A sliding yoke raises a toy robot's leg through this rack, which must let go when a child holds the leg. Datum: x back from the leg's axis, h up from the channel's floor, y outward from the toy's middle.

- Leg sector: module 1, 24-tooth size, 20 degrees, axis at h 22.7, y 30.1 to 33.
- Travel: 18.4 mm forward. A wall at x 23.7 and a stop at x -38.8 (y 30.6 to 35, up to h 3) end it.
- Outer wall: y 34.2. A hold-down rail has its underside at h 6.45, y 27.8 to 29.4, x -24 to 17.
- Yoke: h 0 to 3, with a notch at x 1.3. Its 45 degree flanks are 0.6 apart at y 28.35 and 1.9 at y 29.
- At full travel the front 13 mm passes under a roof that falls from h 7.5 at y 32.5 to 6.5 at y 34.2.

Lifting takes 5.5 N; release at about 17 N. Greased. 200,000 a year.

Rack and overload spring can be one piece if the material is springy and slides well, so this is moulded acetal. The lower inner edge is cut free as a leaf, 39 long, 4.2 high and 1.5 mm thick, held at both ends. Its stiffness is 192 x 2,700 x 1.18 / 39³ = 10 N/mm. A bump in its middle is 0.45 mm too tall for the notch, so it sits there with about 5 N and no play. To leave the flanks it must rise another 0.65 mm. That makes 11 N on the leaf, and about 17 N along the rack with friction on 45 degrees.

Nine teeth cover the 18.4 mm of travel. The body is 4.35 mm thick, wider than the sector. The yoke pushes at the foot of the rack and the sector resists some 9 mm higher, which tips the rack. A lip, 28 mm long, runs 0.15 mm under the rail and holds it down. The square front and rear faces meet the stops, and the nose is lowered along its outer edge to pass the sloping roof.

The model, in OpenSCAD:

```openscad
// Rack left.
//
// The leaf is drawn free, so its bump stands 0.45 mm into the flanks of the yoke's notch.
// The leg's axis is at x = 122 and the channel's floor at z = 6.3; outward is -y.

$fn = 96;

WALL = 1.8;
CHASSIS_LOW = 4.5;
FLOOR_TOP = CHASSIS_LOW + WALL;
CHASSIS_STEP = 147.5;
ANKLE = [122, 29];
SECTOR_M = 1;
SECTOR_TEETH = 24;
SECTOR_R = SECTOR_M * SECTOR_TEETH / 2;
RACK_IN = 29.8;
RACK_OUT = 34.15;
RACK_FRONT = 101.6;
RACK_REAR = CHASSIS_STEP - WALL;
YOKE_LOW = FLOOR_TOP + 0.05;
YOKE_TOP = 9.3;
// the lip by which a rail holds each rack down
LIP_IN = 28.2;
LIP_TOP = 12.6;
LIP_L = 28;
DETENT_X = 123.3;
LEAF_L = 39;
LEAF_T = 1.5;
LEAF_H = 4.2;
BUMP_H = 1.9;

pitch = PI * SECTOR_M;
pitch_z = ANKLE[1] - SECTOR_R;
lean = tan(20);
teeth = [
    for (k = [-2:6], p = [[-1, -1.25], [-1, 0.95], [1, 0.95], [1, -1.25]])
        [ANKLE[0] + (k + 0.5) * pitch + p[0] * (pitch / 4 - 0.05 - p[1] * lean), pitch_z + p[1]]
];
front = DETENT_X - LEAF_L / 2;
rear = DETENT_X + LEAF_L / 2;
leaf_top = YOKE_LOW + LEAF_H;
nose_top = 13.2;
lip_rear = RACK_REAR - 2.3;

outline = concat(
    [[RACK_FRONT, YOKE_LOW], [RACK_FRONT, nose_top - 1], [RACK_FRONT + 2, nose_top], [teeth[0][0], nose_top]],
    teeth,
    [[RACK_REAR, teeth[0][1]], [RACK_REAR, YOKE_LOW]]
);

// An outline in x and z, extruded outward from y = -h0 to y = -h1.
module side(h0, h1) {
    rotate([90, 0, 0])
        translate([0, 0, h0])
            linear_extrude(height = h1 - h0)
                children();
}

module block(u0, u1, v0, v1, h0, h1) {
    side(h0, h1)
        polygon([[u0, v0], [u1, v0], [u1, v1], [u0, v1]]);
}

// The detent's bump, from y = -base in to its tip; its flanks lie at 45 degrees.
module bump(base, tip) {
    half = 0.3 + base - tip;
    translate([DETENT_X, 0, YOKE_LOW])
        linear_extrude(height = YOKE_TOP - YOKE_LOW)
            polygon([[-half, -base], [half, -base], [0.3, -tip], [-0.3, -tip]]);
}

module rack_left() {
    difference() {
        union() {
            side(RACK_IN, RACK_OUT) polygon(outline);
            block(lip_rear - LIP_L, lip_rear, leaf_top + 0.8, LIP_TOP, LIP_IN, RACK_IN + 0.1);
        }
        block(front, rear, leaf_top, leaf_top + 0.8, RACK_IN - 1, RACK_OUT + 1);
        block(front, rear, 0, leaf_top + 0.1, RACK_IN + LEAF_T, RACK_OUT + 1);
        // passes under the sloping roof
        block(RACK_FRONT - 1, teeth[0][0] - 0.6, nose_top - 1, 14, RACK_OUT - 1.7, RACK_OUT + 1);
    }
    bump(RACK_IN + 0.1, RACK_IN - BUMP_H);
}

rack_left();
```
